- Crossbar that holds a waiter robot's two arms and its head. Datum: middle of its underside, x along it, y rearward.
- Rests on a mast plate, 64 × 42 mm, with M6 threads at x = ±22.
- Arms: plumb steel tubes, 20 mm outside, enter from below at x = ±208 and end at z = 26. They must be free to turn for setting, then be locked from the rear.
- Head: two 11.8 mm pins drop in from above at x = ±52, with the groove's middle at z = 15. M6 set screws from the rear enter these grooves.
- The bar passes 50 mm holes in the torso and centres the sleeves by their 43 mm round holes. Inside the sleeves there is room to x = ±250.
- Worst load on one arm: 274 N down and 105 N m tipping forward.
- 120 a year.

Everything here meets at right angles in one bar, so it is milled from square 6061-T6 rather than welded and straightened. A 30 mm square measures 42.4 mm over its corners, which centres the 43 mm sleeves with no extra part.

Each end has a 20.1 mm bore, 26 mm deep, with a ledge that stops the tube. A 2 mm slit runs from the bore out to the end, and an M6 pinch screw from the rear closes it. One screw thus frees an arm or lets it turn. The slits are cut last, while the bar is still stiff for the other cuts.

Twist is mild: 105 N m in a solid 30 mm square gives about 19 MPa, and even where the head's pins take 12 of the 30 mm it stays far from yield. The clamp is the weak spot. Only 5 mm of wall stands before and behind the tube, and the tipping moment presses there with about 6 kN, so it must be load-tested. Counterbores sink the mast screws' heads.

The part in CadQuery (millimetres):

```python
"""Shoulder bar."""

import cadquery as cq

ARM_X = 208
NECK_SCREWS = [(52, 0), (-52, 0)]
CLEAR = {3: 3.4, 4: 4.5, 5: 5.5, 6: 6.6}  # ISO 273 clearance holes
HEAD_BORE_D = 11  # counterbore for an M6 cap screw
BAR = 30
BAR_END = 234
BAR_SOCKET = 26
BAR_SLIT = 2
BAR_SCREW_X = 22
PINCH_X = ARM_X + 17
NECK_BORE = 12
TUBE_D = 20

BAR_SCREWS = [(BAR_SCREW_X, 0), (-BAR_SCREW_X, 0)]
BAR_BORE, BAR_STOP_D, BAR_SUNK = TUBE_D + 0.1, 15, 6.5

bar = (
    cq.Workplane("XY")
    .box(2 * BAR_END, BAR, BAR, centered=(True, True, False))
    .faces(">Z")
    .workplane(origin=(0, 0, BAR))
    .pushPoints(BAR_SCREWS)
    .cboreHole(CLEAR[6], HEAD_BORE_D, BAR_SUNK)
    .faces(">Z")
    .workplane(origin=(0, 0, BAR))
    .pushPoints(NECK_SCREWS)
    .cskHole(NECK_BORE, NECK_BORE + 1, 90)  # for the neck's pins
)
set_screws = (
    cq.Workplane("XZ")
    .pushPoints([(x, BAR / 2) for x, _ in NECK_SCREWS])
    .circle(3)
    .extrude(-BAR / 2)
)
bar = bar.cut(set_screws)  # M6, for their set screws

# a slit clamp at each end takes the arm's tube
arms = [(ARM_X, 0), (-ARM_X, 0)]
bar = (
    bar.faces("<Z")
    .workplane(origin=(0, 0, 0))
    .pushPoints(arms)
    .cskHole(BAR_BORE, BAR_BORE + 1, 90, depth=BAR_SOCKET)
    .faces("<Z")
    .workplane(origin=(0, 0, 0))
    .pushPoints(arms)
    .hole(BAR_STOP_D)
)
slits = (
    cq.Workplane("XY")
    .pushPoints([(side * (ARM_X + BAR_END) / 2, 0) for side in (1, -1)])
    .rect(BAR_END - ARM_X, BAR_SLIT)
    .extrude(BAR)
)
pinch = cq.Workplane("XZ").pushPoints([(side * PINCH_X, BAR / 2) for side in (1, -1)])
bar = (
    bar.cut(slits)
    .cut(pinch.circle(CLEAR[6] / 2).extrude(-BAR))
    .cut(pinch.circle(3).extrude(BAR))  # M6
)

result = bar
```
